In a grinder's hydraulic tank, returning oil should lose its air before the pump draws it in again. Measured from the middle of the tank's underside, the side walls' inner faces are at x = ±119 mm, the floor's top at z = 3, with 3 mm inside radii between them, and the ends at y = ±190; 13 litres stand up to about z = 147. The return pipe, 16 mm across, ends at y = -135, z = 50, the pump draws beyond y = 100, and the only drain is in a side wall at y = -140. The flow is 7 l/min without pressure, the tank is welded from 3 mm steel sheet, and 60 are built a year.

A wall across the tank makes the return pipe's oil take the long way. I place it at y = -90, which leaves about 3.4 litres on the return side: at 7 l/min, the oil spends roughly half a minute there.

- **Height:** the top edge is at z = 120, well above the return pipe's mouth and 27 mm under the oil's surface. The oil must rise and cross over the top, at about 117 cm³/s / 64 cm² = 1.8 cm/s, slow enough for bubbles to go on rising.
- **Width:** 238 mm, from wall to wall.
- **Lower corners:** cut off by 25 x 25 mm. Without these gaps, the pump's side could not empty through the drain. They also clear the bends in the tank. Together they open 6 cm², a tenth of the way over the top, so little oil takes the short cut.

The part is laser cut from 3 mm S235, like-for-like with the sheet it is welded to, and painted with the tank.

CAD program (OpenSCAD, mm):

```openscad
// Tank baffle.

$fn = 96;

SHEET = 3;
TANK_HALF = 122;
BAFFLE_Y = -90;
BAFFLE_HIGH = 120;

half = [
    [TANK_HALF - SHEET - 25, SHEET],
    [TANK_HALF - SHEET, SHEET + 25],
    [TANK_HALF - SHEET, BAFFLE_HIGH]
];

module baffle() {
    translate([0, BAFFLE_Y + SHEET, 0])
        rotate([90, 0, 0])
            linear_extrude(height = SHEET)
                polygon(concat(half, [for (i = [2:-1:0]) [-half[i][0], half[i][1]]]));
}

baffle();
```
